An 8 mm measuring pin holds a thigh actuator in its bracket. Its strain gauges read correctly only while they face along the pull, so something must stop the pin from turning or sliding out.

- The pin has a slot 2.4 mm wide, which begins level with the bracket's outer face. The slot's flat floor lies 2 mm behind the pin's axis.
- Above the slot the pin has a head of 14 mm diameter.
- The bracket's outer face runs back to 24 mm behind the axis and is 22 mm wide.
- It has two M3 threads 19.3 mm behind the axis, 6 mm to either side of the middle.
- Friction in the bushes tries to turn the pin with up to 1 N m.
- The pin must come out for service with a hand tool.
- Rain and sweat reach it.
- 40 are needed a year.

A flat plate does both jobs: its straight front edge lies against the slot's floor and stops the turning, and the slot's sides stop the sliding.

I laser-cut it from 2.28 mm stainless 304 sheet, which leaves 0.12 mm of play in the 2.4 mm slot. It needs no bend and no coating, and it resists sweat.

The plate is 22 mm long, from the slot's floor to the bracket's rear edge, and 20 mm wide, so it stays within the bracket's face. Corners of 3 mm radius leave 14 mm of straight edge, twice the 6.9 mm width of the pin's flat. That flat takes 1 N m at a half-width of 3.5 mm, so about 290 N at its end.

Two 3.4 mm holes pass the M3 screws. These lie well clear of the pin's head, so a key reaches them with the pin in place.

CAD program (CadQuery, mm):

```python
"""Pin keeper. Lies on the bracket with its edge in the load pin's slot, so that the pin can neither turn nor slide."""

import cadquery as cq

CLEAR = {2.5: 2.9, 3: 3.4, 4: 4.5, 5: 5.5, 6: 6.6}
BRACKET_BACK = -24
KEEPER_T, KEEPER_W, KEEPER_FLAT, KEEPER_SCREWS = 2.28, 20, 2, [(-19.3, s * 6) for s in (-1, 1)]  # a plate in the pin's slot turns its gauges along the rod

keeper = (
    cq.Workplane("XY")
    .moveTo((BRACKET_BACK - KEEPER_FLAT) / 2, 0)
    .rect(-BRACKET_BACK - KEEPER_FLAT, KEEPER_W)
    .extrude(KEEPER_T)
    .edges("|Z")
    .fillet(3)
    .faces(">Z")
    .workplane(origin=(0, 0, 0))
    .pushPoints(KEEPER_SCREWS)
    .hole(CLEAR[3])
)

result = keeper
```
